- Fixes a gear motor to the end of a worm housing and keeps the worm's bearing in.
- The housing's end face is 48 mm square, with four M4 threads in a 37 mm square.
- A 17 × 40 × 12 bearing lies flush in that face. Its inner ring, 24.4 mm across, turns with the worm's end.
- The motor is 42 mm round, with a 22 mm pilot 2.5 mm long and four M4 threads, 8 mm deep, on a 35 mm circle. Its shaft enters the worm.
- Loads: 2,000 N of thrust from the bearing's outer ring, 4.5 N m from the motor.
- Outdoors, in spray.
- 80 a year.

The motor's own screws lie over the bearing, out of reach once the plate is on. So the motor is screwed to the plate first, with countersunk M4 screws whose heads sink into the inner face. Plate and motor then go on together, with four cap screws from outside. Their heads pass the 42 mm motor by about 1.7 mm.

The plate is 5 mm 5052-H32, 48 mm square like the housing. That thickness takes the countersinks and lets an M4 × 10 screw reach 5 mm into the motor. The thrust puts 500 N on each cap screw.

A 22.2 mm hole centres the motor's pilot. Round it, a relief 26 mm across and 0.5 deep keeps the plate off the turning inner ring, so it bears on the outer ring alone. The outline is laser-cut; countersinks and relief are machined after. Then the plate is tumbled, and powder coated on its outer face and edges only. The hole is plugged, since 0.06 to 0.1 mm of powder on its wall would narrow it to 22.08 to 22.0 mm and could stop the pilot. The inner face stays bare, so that no soft layer lies under the bearing's thrust.

CAD program (build123d, mm):

```python
"""Motor plate."""

from build123d import *

X, Y, Z = Vector(1, 0, 0), Vector(0, 1, 0), Vector(0, 0, 1)
SIDES = (-1, 1)  # left, right
CUT = Mode.SUBTRACT
UP = (Align.CENTER, Align.CENTER, Align.MIN)
CLEAR = {3: 3.4, 4: 4.5, 5: 5.5, 6: 6.6, 8: 9, 10: 11, 12: 13.5, 16: 18}  # ISO 273 medium, except M16, which is 17.5 there
PLATE_T = 5
BLOCK = 48
MOTOR_PLATE_PITCH = 37
GEAR_MOTOR_PCD = 35
GEAR_MOTOR_PILOT = 22
PLATE_RELIEF = (26, 0.5)  # diameter and depth; the plate bears on the bearing's outer ring only


def frame(origin, z_dir=Z, x_dir=None):
    """A place whose z looks along z_dir."""
    z_dir = Vector(z_dir)
    return Plane(origin, x_dir=x_dir or (Y if abs(z_dir.X) > 0.9 else X - z_dir * z_dir.dot(X) / z_dir.length ** 2), z_dir=z_dir).location


def rod(d, z0, z1, mode=Mode.ADD):
    with Locations((0, 0, min(z0, z1))):
        Cylinder(d / 2, abs(z1 - z0), align=UP, mode=mode)


def holes(d, places, reach=60):
    """Through holes along the z of each place."""
    with Locations(*places):
        Cylinder(d / 2, 2 * reach, mode=CUT)


PLATE_HOLES = [(x * MOTOR_PLATE_PITCH / 2, y * MOTOR_PLATE_PITCH / 2) for x in SIDES for y in SIDES]

with BuildPart() as plate:
    with BuildSketch():
        RectangleRounded(BLOCK, BLOCK, 4)
    extrude(amount=PLATE_T)
    Hole(GEAR_MOTOR_PILOT / 2 + 0.1)
    rod(PLATE_RELIEF[0], 0, PLATE_RELIEF[1], CUT)
    holes(CLEAR[4], PLATE_HOLES)
    with Locations(frame((0, 0, 0), -Z)):
        with PolarLocations(GEAR_MOTOR_PCD / 2, 4):
            CounterSinkHole(CLEAR[4] / 2, 4.6, counter_sink_angle=90)

result = plate.part
```
